A robot's rubber tracks run round plain pneumatic tyres and need guides that keep them from walking off sideways. There are 32 guides in a robot, so 1,920 a year.

Datum: the track's inner face, on its centre line.
- The track is 76 mm wide. It has about 3 mm of rubber above its woven carcass, which may be recessed for the guide. The tyre must still run smoothly over it.
- Screws M5 with washers come through the track from outside, 26 mm to each side of the centre.
- The tyre is 70 mm wide and 226 mm across under the track. It is widest 31 mm in from the track's face. Its rim is 122 mm across.
- Whatever part of the guide stands beside the tyre gets a vinyl cap, glued on: 1.5 mm thick on each face and 2 mm at the end.

When the robot turns on the spot, a tyre pushes one side of a guide with up to 140 N at that widest place. Expect mud, water and grit.

A U-shaped strap across the track, with a leg down each side of the tyre, guides in both directions. It is laser-cut from 3 mm stainless 304, folded twice and tapped; mud and hosing rule out bare or plated steel.

The 3 mm lie flush in the recess, and the screws clamp the carcass against the strap. They also give the M5 threads nearly four turns.

The legs stand 78 mm apart, 4 mm clear of the tyre on each side; the caps leave 2.5 mm of that. The inside radius of 4 mm begins just where the tyre's width ends. The legs are 44 mm long: past the tyre's widest place, yet 8 mm short of the rim, or 6 mm with the caps on.

At 18 mm wide, the flat strap departs from the wheel's curve by only 0.4 mm, so the tyre hardly feels it. The same width carries the side push: in the leg, 140 N x 31 mm over 27 mm³ is 161 MPa, below the steel's yield of about 205. At the screw holes only 13 mm are left, and the stress comes to about 230 MPa. The strap may take a slight set there, which is to be tested.

The model, in FreeCAD:

```python
"""Guide strap."""

import FreeCAD as App
import Part
from FreeCAD import Vector

Y = Vector(0, 1, 0)


def pair(half, middle=0):
    return middle + half, middle - half


STRAP_T, STRAP_WIDTH, STRAP_SPAN, STRAP_LEG, STRAP_R, STRAP_HOLE = 3, 18, 78, 44, 4, 26


def drill(shape, d, points, along, depth):
    return shape.cut([Part.makeCylinder(d / 2, depth, Vector(*p), along) for p in points])


def patch(y0, y1, half, radius):
    block = Part.makeBox(STRAP_WIDTH, y1 - y0, 2 * half, Vector(-STRAP_WIDTH / 2, y0, -half))
    corners = [
        e for e in block.Edges
        if abs(e.CenterOfMass.x) < 0.01 and abs(e.CenterOfMass.y - y1) < 0.01
        and abs(e.CenterOfMass.z) > half - 0.01
    ]
    return block.makeFillet(radius, corners)


strap = patch(-STRAP_LEG, STRAP_T, STRAP_SPAN / 2 + STRAP_T, STRAP_R + STRAP_T)
strap = strap.cut(patch(-STRAP_LEG - 10, 0, STRAP_SPAN / 2, STRAP_R))
strap = drill(strap, 5, [(0, 0, z) for z in pair(STRAP_HOLE)], Y, STRAP_T)

result = strap.removeSplitter()
Part.show(result)
```
